First gear of a toy's walking drive, on a small brushed motor. It turns at about 7,200 rpm as the toy walks, and carries 0.7 mN·m at its rated load and up to 2 mN·m if the motor stalls.

The shaft is 2 mm in diameter, plain, and stands 9 mm out of the motor's front; a boss takes up the first 1.6 mm. The gear must stay on by itself.

It drives an acetal crown wheel of 32 teeth at right angles, 3.2 to 1. The teeth are module 0.5, with a 20° pressure angle, and the wheel is shaped for a pinion with its profile shifted out by 0.35 module. Its teeth lie 3.9 to 5.0 mm from the motor's front. Their tips come to 2.25 mm from the shaft's axis, and the disc behind them is 3.2 mm from it. Greased, indoors, and as quiet as can be had. We need 20,000 a year.

A ratio of 3.2 with 32 teeth makes this a pinion of ten. Unshifted, so few teeth would be badly undercut; the outward shift of 0.35 module thickens their roots. The outside diameter is 6.25 mm, which just clears the wheel's disc, and the root diameter 4.1 mm leaves 0.2 mm to the wheel's tips.

Acetal suits it: it runs quietly on the wheel, and the load is small, under 1 N at the teeth even at a stall. At 20,000 a year it is moulded in one piece.

The bore is 1.96 mm, pressed on the plain shaft. That stretches the plastic by 2%; a tighter bore would split it with age, since only about 1.1 mm of wall stands under the teeth. The gear is 3.6 mm long, against 1.1 mm of wheel teeth. The extra length gives the press fit its grip and makes its exact place on the shaft uncritical.

CAD program (build123d, mm):

```python
"""Motor pinion. z runs out along the shaft, from the pinion's end toward the motor, which stands 2.3 mm from the motor's front."""

from math import acos, cos, pi, radians, sin, tan
from build123d import *

SIDES = (1, -1)  # left, right
MOTOR_SHAFT_D = 2
MODULE, PRESSURE, SHIFT, BACKLASH = 0.5, 20, 0.35, 0.08  # pinions are shifted out, wheels in
PINION_TEETH = 10
OUTPUT_TEETH = 46
PINION_L = 3.6
ON = (Align.CENTER, Align.CENTER, Align.MIN)


def cut_holes(places, d, low, high):
    with Locations(*[(x, y, low) for x, y in places]):
        Cylinder(d / 2, high - low, align=ON, mode=Mode.SUBTRACT)


def half_tooth(teeth, r):
    """Half the angle of an involute tooth at that radius, in radians."""
    a, shift = radians(PRESSURE), SHIFT if teeth == PINION_TEETH else -SHIFT
    there = acos(min(1, MODULE * teeth / 2 * cos(a) / r))
    return (pi / 2 + 2 * shift * tan(a) - BACKLASH / 2 / MODULE) / teeth + tan(a) - a - tan(there) + there


def gear_face(teeth, z):
    """Involute teeth, the first of them on +x."""
    middle = MODULE * (teeth / 2 + (SHIFT if teeth == PINION_TEETH else -SHIFT))
    root, tip = middle - 1.25 * MODULE, middle + (0.9 if teeth == PINION_TEETH else 1.1 if teeth == OUTPUT_TEETH else 1) * MODULE
    foot = max(root, MODULE * teeth / 2 * cos(radians(PRESSURE)))
    edges = []
    for n in range(teeth):
        def at(r, way, tooth=n):
            angle = 2 * pi * tooth / teeth + way * half_tooth(teeth, r)
            return r * cos(angle), r * sin(angle), z
        for way in SIDES:
            edges.append(Edge.make_three_point_arc(at(foot, way), at((foot + tip) / 2, way), at(tip, way)))
            if foot > root:
                edges.append(Edge.make_line(at(root, way), at(foot, way)))
        edges += [Edge.make_line(at(tip, -1), at(tip, 1)), Edge.make_line(at(root, 1), at(root, -1, n + 1))]
    return Face(Wire(edges))


def add_gear(teeth, low, height):
    extrude(gear_face(teeth, low), height, dir=(0, 0, 1))


with BuildPart() as pinion:
    add_gear(PINION_TEETH, 0, PINION_L)
    cut_holes([(0, 0)], MOTOR_SHAFT_D - 0.04, 0, PINION_L)  # tighter would split the acetal with age

result = pinion.part
```
